Four plastic rollers press single sheets onto a driven rubber roller, and this axle carries them. Positions are from the middle of the machine.

The rollers have 8.2 mm bores, are 12 wide, and lie loose in windows of a sheet frame at ±35 and ±105 until the axle is pushed through. The frame has an ear at each end, 1.2 thick, with its outer face at ±153.5 and a hole of 8.03. The axle must hold the frame endways. The machine's side plates stand at ±157.

At ±149 a pull spring hooks directly onto the axle, with about 3.3 N. The spring is 5 mm outside, of 0.6 wire. All four rollers should press about equally on paper less than 0.1 mm thick. Dry office air, some paper dust. Quantity: 6,000 a year.

Even pressure asks for stiffness more than strength. If the axle rested on its outer rollers only, the springs would bow an 8 mm bar by about 0.02 mm in the middle; a 5 mm bar would bow more than 0.1, a whole sheet. So it is 8 mm bright bar, in free-cutting steel with nickel plating, and only its ends are machined.

The length is 313.6, which leaves 0.2 mm to each side plate. The full diameter runs through both ears. Just outside each ear a 6 mm groove takes an E-clip, which holds the frame.

The spring is only 3.8 mm inside, so its hook can't go over 8 mm. At ±149 the bar is necked to 3 mm over a width of 5.5, which also keeps the hook in place. The few newtons there barely stress the neck.

Chamfers of 1.5 at the ends pick up the loose rollers as the axle goes in.

The model, in CadQuery:

```python
"""Pinch axle. Its full diameter runs through both ears, and a clip outside each holds the frame on it."""

import cadquery as cq

FRAME_X = 157
END_PLAY = 0.2
AXLE_D = 8
AXLE_LEAD = 1.5
EAR_X = FRAME_X - 3.5
PINCH_SPRING_X = 149
PEG_NECK = 3
PEG_GROOVE = 5.5

CLIP_GROOVES = {3.2: 0.65, 6: 0.75}


def ring(z, outer_d, inner_d, depth):
    return cq.Workplane("XY", origin=(0, 0, z)).circle(outer_d / 2).circle(inner_d / 2).extrude(depth)


def clip_groove(z, d, way=1):
    return ring(z, 30, d, way * CLIP_GROOVES[d])


AXLE_END, AXLE_CLIP = FRAME_X - END_PLAY, EAR_X + 0.1

axle = (
    cq.Workplane("XY")
    .circle(AXLE_D / 2)
    .extrude(AXLE_END, both=True)
    .faces("<Z or >Z")
    .edges()
    .chamfer(AXLE_LEAD)  # it picks up the rollers as they lie in their windows
)
for s in (-1, 1):
    axle = axle.cut(ring(s * PINCH_SPRING_X - PEG_GROOVE / 2, AXLE_D + 1, PEG_NECK, PEG_GROOVE))  # for the spring's hook
    axle = axle.cut(clip_groove(s * AXLE_CLIP, 6, s))

result = axle
```
